We need 1,000 rods a year for a small air gripper. The rod joins the piston to two cross rollers that swing the jaws. Datum: the shoulder that seats in the piston; positions are with the jaws parallel, and travel is 0.5 mm down and 3 mm up.

- Piston: 7.03 mm pilot 3.5 mm deep, then an M5 thread 10.5 mm deep.
- A bush of 7.05 mm bore from 20.3 to 27.3 mm, with a 7 × 2 O-ring just below it.
- Bush, O-ring and a 7.05 mm sleeve all go on from the threaded end.
- Two 3 mm rollers, gauge 0/-2 µm, 17.8 mm long, centred at 43 mm height, 3 mm either side of the axis. They must not work loose.
- Room round the rollers: 7.6 mm along them, 14.6 mm across.
- Load: 251 N push, 220 N pull, five million cycles a year, some dust and oil mist.

The O-ring and bush need a hard, smooth, rust-resistant shank, so the rod is 420 stainless, turned, then hardened and ground to 7 mm. Thread and crosshead stay soft.

The crosshead is one piece with the shank, so no joint there can loosen. It is turned to 13.5 mm, milled to 7.2 mm across two flats and 7 mm high, which leaves 0.2 mm a side in the room given. The flats also hold the rod while the piston is screwed on. The roller holes are closed and reamed to 2.99 mm, a light press, with 3 mm of steel between them.

The weakest section is the 3.8 mm thread relief: 220 N over 11.3 mm² is 19 MPa, on top of the tightening. A 6.6 mm groove under the crosshead gives the grinding wheel its run-out. A cone at the shoulder, 0.35 mm deep over 1 mm, leads the shank into the O-ring.

The part in build123d (millimetres):

```python
"""Rod."""

from math import radians, tan
from build123d import *

EDGE_BREAK = 0.3
FLOOR_Z = 7
STROKE, OVERTRAVEL = 3, 0.5  # from parallel fingers to open, and on past parallel, so that the piston is free while it grips
DRILL_POINT = 140
PIVOT_Z = 81.5
DRIVE_X = 3
DRIVE_D = 3
DRIVE_PRESS = 0.01  # of the rollers in the crosshead; plates in the gripper, just beyond the rollers' ends, shut them in as well
DRIVE_Z = PIVOT_Z - STROKE / 2
PISTON_Z = FLOOR_Z + OVERTRAVEL
PISTON_L = 33
PILOT_L = 3.5
ROD_D = 7
ROD_Z = PISTON_Z + PISTON_L - PILOT_L
ROD_PIN_Z = DRIVE_Z - ROD_Z
CROSSHEAD_D, CROSSHEAD_W, CROSSHEAD_H = 13.5, 7.2, 7
CROSSHEAD_Z = ROD_PIN_Z - CROSSHEAD_H / 2
ROD_L = CROSSHEAD_Z + CROSSHEAD_H
ROD_THREAD = 5
ROD_THREAD_L = 9
RELIEF_D, RELIEF_W = 3.8, 1.6  # thread relief
RUN_OUT_D, RUN_OUT_R = 6.6, 1  # for the grinding wheel, under the crosshead
CENTRE_D, CENTRE_ANGLE = 2, 60  # centre hole
ROD_CHAMFER = 0.5
ROD_LEAD_IN, ROD_LEAD_IN_L = 0.35, 1  # takes the rod into its O-ring


def point_length(d, angle=DRILL_POINT):
    """Length of a drill's cone."""
    return d / 2 / tan(radians(angle / 2))


def corner(sketch, x, y):
    """The sketch's vertex at this place."""
    return sketch.vertices().sort_by_distance((x, y, 0))[0]


with BuildPart() as rod:
    with BuildSketch(Plane.XZ) as half:
        Polygon((0, point_length(CENTRE_D, CENTRE_ANGLE) - ROD_THREAD_L), (CENTRE_D / 2, -ROD_THREAD_L), (ROD_THREAD / 2, -ROD_THREAD_L),
                (ROD_THREAD / 2, -RELIEF_W), (RELIEF_D / 2, -RELIEF_W), (RELIEF_D / 2, 0), (ROD_D / 2 - ROD_LEAD_IN, 0),
                (ROD_D / 2, ROD_LEAD_IN_L), (ROD_D / 2, CROSSHEAD_Z - RUN_OUT_R), (RUN_OUT_D / 2 + RUN_OUT_R, CROSSHEAD_Z),
                (CROSSHEAD_D / 2, CROSSHEAD_Z), (CROSSHEAD_D / 2, ROD_L), (0, ROD_L), align=None)
        ends = [(ROD_THREAD, -ROD_THREAD_L), (CROSSHEAD_D, CROSSHEAD_Z), (CROSSHEAD_D, ROD_L)]
        chamfer([corner(half, d / 2, z) for d, z in ends], ROD_CHAMFER)
        with Locations((RUN_OUT_D / 2 + RUN_OUT_R, CROSSHEAD_Z - RUN_OUT_R)):
            Circle(RUN_OUT_R, mode=Mode.SUBTRACT)
    revolve(axis=Axis.Z)

    # Crosshead: two flats, and a reamed hole for each drive pin
    with BuildSketch(Plane.XY.offset(ROD_L)):
        with GridLocations(0, CROSSHEAD_W + CROSSHEAD_D, 1, 2):
            Rectangle(CROSSHEAD_D, CROSSHEAD_D)
    extrude(amount=-CROSSHEAD_H - RUN_OUT_R, mode=Mode.SUBTRACT)
    hole_r = (DRIVE_D - DRIVE_PRESS) / 2
    with Locations(*[Plane((x, CROSSHEAD_W / 2, ROD_PIN_Z), z_dir=(0, 1, 0)) for x in (DRIVE_X, -DRIVE_X)]):
        CounterSinkHole(hole_r, hole_r + EDGE_BREAK, CROSSHEAD_W, 90)

result = rod.part
```
